On a saw's length stop, this piece touches the end of the bar and so sets the cut length. It is clamped against the back face of a 20 mm thick arm by a lever with an M12 x 40 stud, which passes through a 2.5 mm washer and a 15 mm wide slot in the arm; it slides along that slot to suit the bar. Bars are pushed up by hand with about 100 N along the finger's axis, a hand must fit between arm and bar (80 mm or more), coolant wets everything, and 300 are needed a year.

A plain round piece is enough, since the bar only pushes along its axis. I take 28 mm bright bar in free-cutting steel 11SMnPb30, cut to 100 mm, which leaves more than the 80 mm asked for a hand.

The diameter comes from the slot: less its chamfer, 28 mm leaves 4.5 mm of seat on each side of the 15 mm slot for the clamp to pull against. One end is tapped M12, 24 mm deep. Of the 40 mm stud, 22.5 mm is taken up by arm and washer, so 17.5 mm engages and the stud never reaches the bottom of the thread.

Both ends have 2 mm chamfers, so that the edges neither cut hands nor burr when bars knock them. Blackening with oil gives modest protection against coolant and, unlike paint, adds no thickness at the face that sets the length.

The model, in CadQuery:

```python
"""Stop finger."""

import cadquery as cq

PITCH = {3: 0.5, 4: 0.7, 5: 0.8, 6: 1, 8: 1.25, 9.73: 0.907, 10: 1.5, 12: 1.75, 16: 2, 20: 2.5}  # 9.73 is G1/8
CORE = {3: 2.5, 4: 3.3, 5: 4.2, 6: 5, 8: 6.8, 9.73: 8.8, 10: 8.5, 12: 10.2, 16: 14, 20: 17.5}  # tap drills


def holes(places, d, depth):
    return cq.Workplane("XY").pushPoints(places).circle(d / 2).extrude(-depth)


def tapped(places, d, depth):
    """Blind threads, drilled three pitches deeper."""
    return holes(places, d, depth).union(holes(places, CORE[d], depth + 3 * PITCH[d]))


finger = (
    cq.Workplane("XY")
    .circle(28 / 2)
    .extrude(-100)
    .faces("<Z or >Z")
    .edges()
    .chamfer(2)
    .cut(tapped([(0, 0)], 12, 24))
)

result = finger
```
